Design one side wall for half of a split box that closes round a rod; the rod passes through the wall at the seam. Measure from the rod's axis, which lies in the seam. An end plate meets the wall 88 mm out, with M4 screws 35 mm above and below. Cover sheets lie on it 57 mm above and below, with M4 screws 31 and 71 mm out. A half-round liner of 33.9 mm radius and 10 mm depth fills the rod opening, held by M3 screws on a 39 mm radius at ±50°. A bumper is held by M3 screws 83 mm out, at ±7.5 mm. An M8 × 1 switch sits 51 mm out; its thread is 5.5 mm long and its nut takes 2.5 mm. A 4 × 12 mm pin, 49 mm up, stands 4 mm out of the seam to locate the other half. The end plate pulls with up to 258 N. We need 20 a year for dry outdoor use.

Nearly every neighbour screws into this wall, four screws into its top and bottom edges and two into its end. That decides the thickness: 10 mm leaves 3 mm on each side of an M4 thread. I mill it from 6061-T6.

The switch has 3 mm of thread to spare for the wall, so a pocket leaves a 3 mm web there and takes out mass as well. The pocket stops 14 mm short of the outer edges. The M4 holes are threaded for 9 mm and drilled to 11.1 mm, so 2.9 mm of metal remains behind them. Round the 34 mm radius opening a full-depth rim 10 mm wide backs the liner and takes its M3 threads.

The seam pin presses into a 3.98 mm hole, 9 mm deep. Behind the 0.5 mm lead-in that gives it 7.5 mm of hold, with 1 mm to spare.

The part in CadQuery (millimetres):

```python
"""Drive rear side. The rod's axis is z and y is up; the outer face lies on z = 0, and the finished wall runs from the seam toward -x."""

import math
import cadquery as cq

PITCH = {3: 0.5, 4: 0.7, 5: 0.8, 6: 1, 8: 1.25}  # ISO metric coarse
PILOT = 3  # pitches that a blind hole is drilled past its thread
LEAD = 0.5
DOWEL_PRESS = 0.02
HALF_Y = 100
BOX_Z = 120
END_T, SIDE_T, SKIN_T = 12, 10, 3
TOP = BOX_Z / 2
INNER_Y, INNER_Z = HALF_Y - END_T, TOP - SKIN_T
SCREW_Y = (31, 71)
CORNER_Z = 35  # screws between end and side plates
EDGE_THREAD = 9
POCKET_R = 5.5
NOTCH_R, WEB_T, SIDE_RIM, NOTCH_RIM = 34, 3, 14, 10  # rod opening and pocket of the side plates
SEAM_PIN_D, SEAM_PIN_L, SEAM_PIN_OUT, SEAM_PIN_Z = 4, 12, 4, 49
SEAM_PIN_IN = SEAM_PIN_L - SEAM_PIN_OUT + 1
LINER_SCREW_R = 39
LINER_SCREW_ANGLE = 50
BUMPER_SCREWS = [(83, s * 7.5) for s in (-1, 1)]
SWITCH_Y = 51
SWITCH_HOLE = 8.2


def polar(radius, angle):
    return radius * math.cos(math.radians(angle)), radius * math.sin(math.radians(angle))


LINER_SCREWS = [polar(LINER_SCREW_R, s * LINER_SCREW_ANGLE) for s in (-1, 1)]


def tapped(points, d, depth):
    """A blind thread and the drilled hole beyond it."""
    thread = points.circle(d / 2).extrude(depth)
    pilot = points.circle((d - PITCH[d]) / 2).extrude(depth + PILOT * PITCH[d])
    return thread.union(pilot)


def drilled(d, depth, mouth):
    """A blind hole along +x that ends in the drill's point, with a lead-in at its mouth."""
    return [
        (0, 0),
        (0, mouth / 2 + LEAD),
        (LEAD, mouth / 2),
        (LEAD, d / 2),
        (depth, d / 2),
        (depth + 0.3 * d, 0),
    ]


def side_pocket():
    left, right, top = 2 * SIDE_RIM, INNER_Y - SIDE_RIM, INNER_Z - SIDE_RIM
    radius = NOTCH_R + NOTCH_RIM
    corner = math.sqrt(radius**2 - left**2)
    return (
        cq.Workplane("XY", origin=(0, 0, WEB_T))
        .moveTo(left, -corner)
        .lineTo(left, -top)
        .lineTo(right, -top)
        .lineTo(right, top)
        .lineTo(left, top)
        .lineTo(left, corner)
        .threePointArc((radius, 0), (left, -corner))
        .close()
        .extrude(SIDE_T)
        .edges("|Z")
        .fillet(POCKET_R)
    )


middle = SIDE_T / 2
plate = (
    cq.Workplane("XY")
    .moveTo(INNER_Y / 2, 0)
    .rect(INNER_Y, 2 * INNER_Z)
    .extrude(SIDE_T)
    .cut(cq.Workplane("XY").circle(NOTCH_R).extrude(SIDE_T))
    .cut(side_pocket())
)

edge_screws = tapped(
    cq.Workplane("XZ", origin=(0, INNER_Z, middle)).pushPoints([(x, 0) for x in SCREW_Y]),
    4,
    EDGE_THREAD,
)
corner_screws = tapped(
    cq.Workplane("ZY", origin=(INNER_Y, 0, middle)).pushPoints([(0, s * CORNER_Z) for s in (-1, 1)]),
    4,
    EDGE_THREAD,
)
plate = plate.cut(edge_screws).cut(edge_screws.mirror("XZ")).cut(corner_screws)

screw_holes = cq.Workplane("XY").pushPoints(LINER_SCREWS + BUMPER_SCREWS).circle(3 / 2).extrude(SIDE_T)
switch_hole = cq.Workplane("XY").moveTo(SWITCH_Y, 0).circle(SWITCH_HOLE / 2).extrude(SIDE_T)
plate = plate.cut(screw_holes).cut(switch_hole)

seam_pin = (
    cq.Workplane("XY", origin=(0, SEAM_PIN_Z, middle))
    .polyline(drilled(SEAM_PIN_D - DOWEL_PRESS, SEAM_PIN_IN, SEAM_PIN_D))
    .close()
    .revolve(360, (0, 0, 0), (1, 0, 0))
)
plate = plate.cut(seam_pin)

result = plate.mirror("YZ")
```
